Glass panes 930 mm wide in a kiosk's small room are put in from outside and must come out the same way if one breaks, so something removable has to hold each at foot and head: 600 a year. From the glass's middle plane, the plastic channel on its edge reaches 6.1 mm outward and 12 mm up from a steel rail of 2 mm wall, and the rail's outer face is 18 mm out, with its edge rounded to 4 mm; nothing should stand beyond that. Someone inside may lean on the glass with 500 N, in the worst case all on one edge. The next pane's channel begins 3 mm away, and the outside is washed regularly.

A pane that has to come out from outside wants a screwed strip. I saw it from 10 × 15 mm aluminium bar, 930 mm long like the channel, and powder coat it against washing.

It starts at the channel's face, 6.1 mm out, and ends at 16.1 mm, inside the rail's face. Its 15 mm height covers the 12 mm channel and hides it.

Three 5 mm holes, 290 mm apart, take 4.2 mm tapping screws into the rail, so 500 N is 167 N of shear on each. It also tips the strip outward. Even with the push at the strip's top, 15 mm up, and the rail's flat ending 2.9 mm past the screws, that pulls on each with 167 × 15 / 2.9 = 860 N. A 2 mm wall of mild steel holds such a screw to about 0.65 × 4.2 × 2 × 360 = 1,970 N. The ends reach 175 mm past the outer screws. With 0.54 N/mm along the strip, the moment there is 0.54 × 175² / 2 = 8,200 N mm. The section left beside the hole has a modulus of 219 mm³, which gives 38 MPa, far below what this alloy stands.

The holes are symmetrical, so the same bead fits foot and head.

The model, in CadQuery:

```python
"""Long bead."""

import cadquery as cq

CHANNEL_SLOT = 8.2
CHANNEL_WALL = 2
CHANNEL_W = CHANNEL_SLOT + 2 * CHANNEL_WALL
PANE_W = 930
GLAZING_H = 15
BEAD_W = 10
BEAD_PITCH = 290
BEAD_OFFSET = (CHANNEL_W + BEAD_W) / 2

length = PANE_W

result = (
    cq.Workplane("XY", origin=(BEAD_OFFSET, 0, 0))
    .rect(BEAD_W, length)
    .pushPoints([(0, k * BEAD_PITCH) for k in (-1, 0, 1)])
    .circle(5 / 2)
    .extrude(GLAZING_H)
)
```
